- Removable rear cover of a robot's cabinet cart, opened to reach the controller's cables.
- Datum: top of the cart's floor plate, midway between the two rear legs.
- Legs: 40 mm wide, centres 226 mm either side. Each has M5 threads at heights 28, 313 and 618 mm.
- The deck's underside is at 646 mm.
- The controller stands inside between heights 368 and 638 mm, about 100 mm in front of this cover. It gives off roughly 40 W.
- Fingers must not reach in.
- Indoor use, with knocks from cartons. It carries nothing.
- 600 a year.

The cover carries no load and the legs hold it at six points, so a flat sheet is enough. I use 1.5 mm DC01, laser cut and powder coated, with no bends and no tool to pay for.

It measures 472 × 642 mm. It laps 10 mm past each row of screws, so it ends 10 mm inside the legs' outer edges, and it leaves 2 mm to the floor plate and to the deck. The six holes are 5.5 mm for M5.

Heat leaves by convection through two rows of ten upright slots, each 100 × 6 mm. The lower row is centred at 118 mm and lets cool air in; the upper, at 508 mm, lies behind the controller. Together they open about 118 cm². At 6 mm wide they keep fingers out. The corners are rounded to 3 mm for handling.

The model, in FreeCAD:

```python
"""Back panel. X runs across from midway between the legs, Z points outward from their rear faces.

Y is the height above the floor: the datum, the floor plate's top, lies at Y = 102.
"""

import FreeCAD as App
import Part
from FreeCAD import Vector

DECK = 760  # floor to mounting face
DECK_PLATE = 12
LEG_X = (-136, 316)
LEG_HOLES = (130, 415, 610, 720)
CASTOR, FLOOR_PLATE, SHEET, PANEL_LAP = 82, 20, 1.5, 10
LEG_FOOT = CASTOR + FLOOR_PLATE
LEG_HEAD = DECK - DECK_PLATE
LEG_SPAN = LEG_X[1] - LEG_X[0]
CLEAR = {2.5: 2.7, 3: 3.4, 4: 4.5, 5: 5.5, 6: 6.6, 8: 9}


def rods(d, z0, z1, spots=((0, 0),)):
    return [Part.makeCylinder(d / 2, abs(z1 - z0), Vector(x, y, min(z0, z1))) for x, y in spots]


def slot(length, width, x, y):
    """Upright slot through the sheet, centred on (x, y)."""
    r = width / 2
    h = length / 2 - r
    edges = [
        Part.LineSegment(Vector(x + r, y - h, 0), Vector(x + r, y + h, 0)).toShape(),
        Part.Arc(Vector(x + r, y + h, 0), Vector(x, y + h + r, 0), Vector(x - r, y + h, 0)).toShape(),
        Part.LineSegment(Vector(x - r, y + h, 0), Vector(x - r, y - h, 0)).toShape(),
        Part.Arc(Vector(x - r, y - h, 0), Vector(x, y - h - r, 0), Vector(x + r, y - h, 0)).toShape(),
    ]
    return Part.Face(Part.Wire(edges)).extrude(Vector(0, 0, SHEET))


PANEL_HOLES = (LEG_HOLES[0], LEG_HOLES[1], LEG_HOLES[3])


def panel_spots(span, heights):
    return [(x, z) for z in heights for x in (-span / 2, span / 2)]


span = LEG_SPAN
top = LEG_HEAD
heights = PANEL_HOLES
vents = 10

width = span + 2 * PANEL_LAP
piece = Part.makeBox(width, top - LEG_FOOT - 4, SHEET, Vector(-width / 2, LEG_FOOT + 2, 0))
corners = [e for e in piece.Edges if e.BoundBox.ZLength > SHEET / 2]
piece = piece.makeFillet(3, corners)

cutters = [
    slot(100, 6, 20 * (i - (vents - 1) / 2), y)
    for y in (LEG_HOLES[2], LEG_HOLES[0] + 90)
    for i in range(vents)
]
cutters += rods(CLEAR[5], 0, SHEET, panel_spots(span, heights))

result = piece.cut(cutters)
Part.show(result)
```
